- The part carries the actuator of a robot's gripper and ties its two side cheeks together.
- Datum: the gripper's middle plane, and the cheeks' lower edge. The cheeks are 105 high, with inner faces at x = ±128.
- Cheek screws: M6, at heights 16.5 and 88.5 on each side.
- Actuator, on the rear face: M5 threads at x = ±15, heights 12 and 77. It pulls away from the plate with 1,000 N, 1,500 at its peak.
- Also on the rear face: a circuit board on M3 posts (x 34 and 106, heights 45 and 97), a safety module (M4, x −90, heights 16.5 and 88.5) and a resistor (M3, x −42, heights 51 and 89).
- Looms pass along the inside of both cheeks at height 43.
- Covers close the space above and below.
- Indoors, out of sight. 100 a year.

Think of it as a beam between the cheeks. At the actuator's peak, each side carries 750 N over the 113 mm from cheek to screws, which gives 85 N m. Across the two screw holes 93 mm of width remain, so a 10 mm plate sees about 55 MPa. Aluminium 6061-T6 takes that easily.

The 10 mm also serve the joint: the M6 threads go into the plate's ends, 15 mm deep, with 2 mm of metal on either side. Flanges or angle brackets aren't needed.

The outline is laser-cut. The small holes and end threads follow in a drill jig. The plate is 104 mm high, half a millimetre short at top and bottom, so that the covers bear on the cheeks and not on it. At each end a notch, 16 mm deep and 32 high, lets the looms through; it lies between the two end screws, where the bending is small.

CAD program (build123d, mm):

```python
"""Back plate, drawn where it sits in the robot: the cheeks' lower edge is at z = 555, and the rear face looks along +y, at y = 362."""

import math
from functools import cache
from build123d import *

PITCH = {3: 0.5, 4: 0.7, 5: 0.8, 6: 1, 8: 1.25, 10: 1.5, 12: 1.75}
CORE = {3: 2.5, 4: 3.3, 5: 4.2, 6: 5, 8: 6.8, 10: 8.5, 12: 10.5}
CLEAR = {3: 3.4, 4: 4.5, 5: 5.5, 6: 6.6, 8: 9, 10: 11}
BODY_Y = -80
PIVOT_Z = 314
LEG_X = 266
LEG_PAD = 14
LEG_DRIVES = [(s * 108, y) for y in (56, -60) for s in (-1, 1)]
SPACER_H = 222
FLOOR_TOP = PIVOT_Z - SPACER_H / 2
TOP_UNDER = PIVOT_Z + SPACER_H / 2
BULKHEAD_T = 10
MAST_Y = 60
MAST_R = 103
CORE_FRONT = -94
ARM_LOW = 555
ARM_TOP = 660
FINGER_ROOM = 25  # ISO 13854: the least gap that doesn't crush a finger
CHEEK_X = MAST_R + FINGER_ROOM
CHEEK_Y = (-74, 500)
ARM_Z = (ARM_LOW + ARM_TOP) / 2
BACK_PLATE_Y, BACK_PLATE_T, GUIDE_Y = CHEEK_Y[1] - 148, 10, CHEEK_Y[1] - 45
ACTUATOR_Y = BACK_PLATE_Y + BACK_PLATE_T
CHEEK_SCREWS = [(y, t * 36) for y in (BACK_PLATE_Y + BACK_PLATE_T / 2, GUIDE_Y + 11, CHEEK_Y[1] - 11) for t in (-1, 1)]
ACTUATOR_SCREWS = [(s * 15, z) for s in (-1, 1) for z in (567, 632)]
GRIP_BOARD_AT = (70, 626)
GRIP_BOARD_HOLES = (72, 52)
GRIP_CABLE_Z = 598
UNITS = {"Leg drive": (50, 84, 26, 3), "Lift drive": (58, 104, 30, 4), "Converter": (58, 104, 24, 4), "Gateway": (58, 104, 22, 4), "Network switch": (70, 116, 26, 4), "Safety controller": (90, 116, 45, 4),
         "Radio": (46, 84, 20, 3), "Inertial unit": (36, 60, 16, 3), "Braking resistor": (60, 165, 30, 4), "Precharge resistor": (20, 50, 16, 3), "Contactor": (38, 66, 50, 4),
         "Brake chopper": (58, 84, 28, 4), "Release battery": (58, 84, 28, 4), "Release relay": (40, 84, 28, 4), "Carriage module": (58, 84, 28, 4), "Grip resistor": (20, 50, 16, 3)}


def corners(w, h, centre=(0, 0)):
    return [(centre[0] + s * w / 2, centre[1] + t * h / 2) for s in (-1, 1) for t in (-1, 1)]


def across(y):
    """The plane at that y, with x to the right and z up; its normal is -y."""
    return Plane.XZ.offset(-y)


def on(way, at, points):
    """Places on the face that looks that way; each point gives the two other coordinates."""
    k = "XYZ".index(way[1])
    out = [(1 if way[0] == "+" else -1) * (i == k) for i in range(3)]
    return [Plane(origin=(*p[:k], at, *p[k:]), z_dir=out).location for p in points]


def each(frames, places):
    return [frame * place for frame in frames for place in places]


def revolved(section):
    with BuildPart() as round_piece:
        with BuildSketch(Plane.XZ):
            Polygon(*section, align=None)
        revolve(axis=Axis.Z)
    return round_piece.part


def sink(places, wall):
    """Takes out the round hollow whose wall runs through those points (r, depth)."""
    tool = revolved([(0, 0), *((r, -depth) for r, depth in wall), *([(0, -wall[-1][1])] if wall[-1][0] else [])])
    with Locations(*places):
        add(tool, mode=Mode.SUBTRACT)


def drill(places, d, depth):
    sink(places, [(d / 2, 0), (d / 2, depth)])


def tap(places, m, depth):
    """A blind thread, drilled two pitches deeper."""
    floor = depth + 2 * PITCH[m]
    sink(places, [(m / 2, 0), (m / 2, depth), (CORE[m] / 2, depth), (CORE[m] / 2, floor), (0, floor + CORE[m] / 2 * math.tan(math.radians(20)))])


LEGS = [Pos(0, BODY_Y, PIVOT_Z) * Rot(0, 0, a) * Plane.YZ.offset(LEG_X).location for a in (180, 0)]
BULKHEAD_Y = MAST_Y + CORE_FRONT
UNITS_AT = {
    "Leg drive": each(LEGS, [Pos(x, y, LEG_PAD) * Rot(0, 0, 90) for x, y in LEG_DRIVES]),
    "Lift drive": [Pos(114, BULKHEAD_Y, 368) * Rot(-90, 0, 0)],
    "Converter": [Pos(-114, BULKHEAD_Y, z) * Rot(-90, 0, 0) for z in (368, 261)],
    "Gateway": [Pos(114, BULKHEAD_Y, 261) * Rot(-90, 0, 0)],
    "Brake chopper": [Pos(-114, BULKHEAD_Y - BULKHEAD_T, 368) * Rot(90, 0, 0)],
    "Release battery": [Pos(114, BULKHEAD_Y - BULKHEAD_T, 368) * Rot(90, 0, 0)],
    "Release relay": [Pos(114, BULKHEAD_Y - BULKHEAD_T, 261) * Rot(90, 0, 0)],
    "Carriage module": [Pos(-90, ACTUATOR_Y, ARM_Z) * Rot(-90, 0, 0)],
    "Grip resistor": [Pos(-42, ACTUATOR_Y, 625) * Rot(-90, 0, 0)],
    "Network switch": [Pos(-115, 150, TOP_UNDER) * Rot(0, 180, 0)],
    "Safety controller": [Pos(110, 160, TOP_UNDER) * Rot(0, 180, 0)],
    "Radio": [Pos(0, 240, TOP_UNDER) * Rot(0, 180, 90)],
    "Inertial unit": [Pos(0, BODY_Y, FLOOR_TOP) * Rot(0, 0, 90)],
    "Braking resistor": [Pos(-114, 82, FLOOR_TOP)],
    "Precharge resistor": [Pos(116, 108, FLOOR_TOP) * Rot(0, 0, 90)],
    "Contactor": [Pos(116, y, FLOOR_TOP) * Rot(0, 0, 90) for y in (35, 75)],
}


def unit_holes(kind):
    return [(0, t * (UNITS[kind][1] / 2 - 6)) for t in (-1, 1)]


def unit_screws(kind, z=0):
    return each(UNITS_AT[kind], on("+Z", z, unit_holes(kind)))


def cheek_taps(screws):
    for way, x in (("+X", CHEEK_X), ("-X", -CHEEK_X)):
        tap(on(way, x, [(y, ARM_Z + z) for y, z in screws]), 6, 15)


GRIP_BOARD_SCREWS = corners(*GRIP_BOARD_HOLES, GRIP_BOARD_AT)


@cache
def make_back_plate():
    with BuildPart() as plate:
        with BuildSketch(across(ACTUATOR_Y)):
            with Locations((0, ARM_Z)):
                Rectangle(2 * CHEEK_X, ARM_TOP - ARM_LOW - 1)
            with Locations((-CHEEK_X, GRIP_CABLE_Z), (CHEEK_X, GRIP_CABLE_Z)):
                RectangleRounded(32, 32, 5, mode=Mode.SUBTRACT)
        extrude(amount=BACK_PLATE_T)
        drill(on("-Y", BACK_PLATE_Y, ACTUATOR_SCREWS), CLEAR[5], BACK_PLATE_T)
        drill(on("-Y", BACK_PLATE_Y, GRIP_BOARD_SCREWS), 3, BACK_PLATE_T)
        for kind in ("Carriage module", "Grip resistor"):
            drill(unit_screws(kind), UNITS[kind][3], BACK_PLATE_T)
        cheek_taps(CHEEK_SCREWS[:2])
    return plate.part


result = make_back_plate()
```
